- The moving flap at the trailing edge of a drone's wing, for roll control.
- Datum: its hinge line. The wing's trailing edge lies 61 mm aft of it and 5 mm lower.
- The fixed wing skin ends 10 mm ahead of the hinge line.
- It swings 25 degrees each way.
- Supported only at its two ends. The ribs there are 1,025 mm apart, face to face. End fittings carry 6 mm hinge pins on the hinge line. At the inner end, lever and pin need 10 mm.
- A servo drives it at the inner end only.
- Air load at 35 m/s: about 37 N, spread along the length, with 1.1 N m about the hinge.
- The far end should follow within half a degree.
- Rain, -20 to +40 °C. We need 40 a year.

Driven at one end and over a metre long, this flap must above all resist twisting. A closed hollow section does that best, and as it is the same all along, it is extruded in 6063-T6 and sawn to 1,011 mm.

The nose is round, with an 8 mm radius about the hinge line. It therefore keeps the same gap to the wing skin at every angle. Flat sides run from it to a 1.6 mm trailing edge.

The wall is 1.4 mm. The closed section has a torsion constant of about 12,000 mm⁴, so 1.1 N m spread along the length twists the far end by about 0.1 degree. Held at its ends under 37 N, the flap bends by about 2 mm in the middle, with some 10 MPa.

The open ends take the pins' fittings inside the section, so the outside stays smooth.

CAD program (OpenSCAD, mm):

```openscad
// Aileron.

$fn = 96;

AILERON_BUSH = [6, 8, 6, 12, 1];
TRAILING = [220, -8];
CUFF_S = 80;
SEAM_S = [469, 1486];
SEAM_GAP = 4;
TIP_S = 1820;
PANELS = [
    [CUFF_S, SEAM_S[0] - SEAM_GAP / 2],
    [SEAM_S[0] + SEAM_GAP / 2, SEAM_S[1] - SEAM_GAP / 2],
    [SEAM_S[1] + SEAM_GAP / 2, TIP_S]
];
RIB_T = 6;
RIB_IN = 4;
AILERON_AT = [159, -2.3];
AILERON_R = 8;
AILERON_WALL = 1.4;
AILERON_EDGE = 0.8;
HORN_T = 3.04;
PIN_COLLAR = [10, 6.3];

function polar(radius, angle) = radius * [cos(angle), sin(angle)];

END_RIB_S = [PANELS[0][1] - RIB_IN - RIB_T / 2, PANELS[2][0] + RIB_T / 2];  // the outer one lies flush with its skin's edge, and leaves no gutter
BUSH_FACE = [END_RIB_S[0] + RIB_T / 2 + AILERON_BUSH[4], END_RIB_S[1] - RIB_T / 2 - AILERON_BUSH[4]];
HORN_S = BUSH_FACE[0] + PIN_COLLAR[1] + 0.2;
PLUGS_S = [HORN_S + HORN_T, BUSH_FACE[1] - PIN_COLLAR[1] - 0.2];
AILERON_S = [PLUGS_S[0], PLUGS_S[1] + RIB_IN];
AILERON_TAIL = TRAILING + [0, 0.8] - AILERON_AT;

// About its hinge, so far under its skin.
module aileron_outline(inset = 0) {
    lean = atan2(AILERON_TAIL.y, AILERON_TAIL.x);
    taper = (AILERON_R - AILERON_EDGE) / norm(AILERON_TAIL);
    spread = acos(taper);
    tail = AILERON_TAIL - polar(inset / taper, lean);
    nose = [for (i = [0:$fn]) polar(AILERON_R - inset, lean + spread + i * (360 - 2 * spread) / $fn)];
    polygon(concat(nose, [for (a = [-90, 90]) tail + polar(AILERON_EDGE, lean + a)]));
}

linear_extrude(height = AILERON_S[1] - AILERON_S[0], center = true)
    difference() {
        aileron_outline();
        aileron_outline(AILERON_WALL);
    }
```
